This is the lower surface of a drone's right outer wing panel. Datum: the leading edge at the panel's root; distances run outboard and aft.

The skin ends 900 mm out, where a tip piece begins. Chord falls from 400 to 289, with the leading edge 30 further aft at the end. The underside is flat, and the seam with the upper skin lies 13.9 up at the root's nose, 10.4 at the end's.

An aileron fills the trailing edge from 540 out. Its hinge line lies 75 ahead of the trailing edge, and its nose has a radius of 10 with the hinge 10 above the underside. A servo cover, 60 by 58, is centred 581 out and 200 aft, turned 5.2° to follow the hinge line. It is screwed to a frame, 72 by 70, that is bonded inside the skin round the opening.

Ribs and foam support the skin. It works in shear, outdoors, from -25 to +45 °C. Annual need: 60.

The panel is a thin, open, tapered tray, so I form it from ASA sheet in a hollow tool and rout the edges. The tool gives the accurate face to the air. At 60 a year one simple tool is cheaper than laying up laminate by hand each time.

The wall is 1.0 mm, as the foam behind it keeps it from buckling. The sheet has no ribs or lips of its own.

Two areas are cut away. The aileron bay opens from 540 mm outboard to the end, and its front edge runs parallel to the hinge line, 7 mm ahead of it. The aileron's round nose touches the level of the underside right below the hinge, so the skin can reach in under its front without fouling it. The inner corner has a 3.2 mm radius against cracking.

The servo opening is 60.8 by 58.8 mm, which leaves 0.4 mm round the cover, and is turned with the hinge line so that the pushrod runs straight.

CAD program (CadQuery, mm):

```python
"""Right lower skin.

The origin lies at the panel's root, 141 aft of the leading edge and level with the underside; y runs aft and z up.
The skin is drawn as the left one, with x outboard, and mirrored at the end, so the right one runs outboard along -x."""

from math import radians, sqrt, tan
import cadquery as cq

BOND = 0.18  # epoxy line between a frame and a skin, and between two skins
PLY = 4
WING_LE = -141
ROOT_CHORD = 400
PANEL_SPAN = 930
TIP_LE = -110
TIP_CHORD = 285
STATIONS = (0, 0.5, 1.25, 2.5, 5, 10, 15)
LOWER = (1, 0.68, 0.52, 0.37, 0.2, 0.04, 0)  # share of the nose's height
INCIDENCE, TRAILING = 1.8, 2.6
SKIN = 1.0
SKIN_END = 900  # the tip rib begins here
PANEL_RIB_X = (3, 170, 340, 538, 730)
AILERON_CHORD = 75
COVE = 7
AILERON_X = (PANEL_RIB_X[3] + PLY / 2, SKIN_END)
AILERON_HORN_X = 605
LINK = 64
COVER_AT = (18, -8)
COVER = (60, 58)
X, Z = cq.Vector(1, 0, 0), cq.Vector(0, 0, 1)


def foil_curve(points, first, last, inset):
    """An aerofoil's contour from the nose aft, in a sketch's plane; first and last are its end directions."""
    steps = [sqrt(s) for s in STATIONS]
    points = [cq.Vector(*p) for p in points]
    for _ in range(2 if inset else 1):
        speed = [(points[1] - points[0]).Length / steps[1], (points[-1] - points[-2]).Length / (steps[-1] - steps[-2])]
        tangents = [first.normalized() * (speed[0] * 0.95), last.normalized() * (speed[1] * 1.05)]
        curve = cq.Edge.makeSpline(points, tangents=tangents, parameters=steps, scale=False)
        points = [p + Z.cross(curve.tangentAt(s, mode="parameter")) * inset for p, s in zip(points, steps)]
    return curve


def chain(curve, *points):
    """A curve and the straight edges that carry on from its end."""
    corners = [curve.endPoint(), *points]
    return [curve, *(cq.Edge.makeLine(a, b) for a, b in zip(corners, corners[1:]))]


def wing_chord(x):
    """Leading edge and chord at x on an outer panel."""
    return WING_LE + (TIP_LE - WING_LE) * x / PANEL_SPAN, ROOT_CHORD + (TIP_CHORD - ROOT_CHORD) * x / PANEL_SPAN


def wing_half(x, inset=0.0):
    """Edges of the wing's lower contour at x, from the chord line at the nose to the tail."""
    le, chord = wing_chord(x)
    slope = tan(radians(INCIDENCE))
    nose, normal = TRAILING / 2 + chord * slope, cq.Vector(slope, 1, 0)
    tail = cq.Vector(le + chord - inset, TRAILING / 2 + inset * slope, 0)
    curve = foil_curve([(le + chord * s / 100, nose * h, 0) for s, h in zip(STATIONS, LOWER)], normal * -1, X, inset)
    return chain(curve, tail - normal * (tail.y - inset), tail)


def skin_section(x):
    outer, inner = wing_half(x), wing_half(x, SKIN)
    section = cq.Wire.assembleEdges([
        *outer,
        cq.Edge.makeLine(outer[-1].endPoint(), inner[-1].endPoint()),
        *reversed(inner),
        cq.Edge.makeLine(inner[0].startPoint(), outer[0].startPoint()),
    ])
    return section.moved(cq.Location(cq.Plane.named("YZ", (x, 0, 0))))


def chord_plane():
    """The plane in which upper and lower skin meet."""
    slope = tan(radians(INCIDENCE))
    sweep = (sum(wing_chord(0)) - sum(wing_chord(PANEL_SPAN))) / PANEL_SPAN
    return cq.Plane((0, 0, TRAILING / 2 + sum(wing_chord(0)) * slope), (1, 0, -sweep * slope), (sweep * slope, slope, 1))


AILERON_WAY = (PANEL_SPAN, sum(wing_chord(PANEL_SPAN)) - sum(wing_chord(0)), 0)


def aileron_hinge(x):
    return x, sum(wing_chord(x)) - AILERON_CHORD


def aileron_bay(start=AILERON_X[0], end=SKIN_END + 70):
    """Cut-out for the aileron."""
    front = [(x, aileron_hinge(x)[1] - COVE) for x in (start, end)]
    return (
        cq.Workplane("XY", origin=(0, 0, -1))
        .polyline([*front, (end, front[1][1] + 100), (start, front[0][1] + 100)])
        .close()
        .extrude(8)
        .edges("|Z").edges("<X").edges("<Y")
        .fillet(3.2)
    )


def cover_window(play=0.4):
    return (
        cq.Workplane(cq.Plane((*aileron_hinge(AILERON_HORN_X), -1), AILERON_WAY, (0, 0, 1)))
        .center(-COVER_AT[0], COVER_AT[1] - LINK)
        .rect(COVER[0] + 2 * play, COVER[1] + 2 * play)
        .extrude(8)
        .edges("|Z")
        .fillet(4 + play)
    )


def skin_blank(start, end):
    blank = cq.Solid.makeLoft([skin_section(x) for x in (start, end)], True)
    above = cq.Workplane(chord_plane()).workplane(offset=-BOND / 2).rect(2400, 1200).extrude(100)
    return cq.Workplane(obj=blank).cut(above)


lower_skin = skin_blank(0, SKIN_END).cut(aileron_bay()).cut(cover_window())

result = lower_skin.mirror("YZ")
```
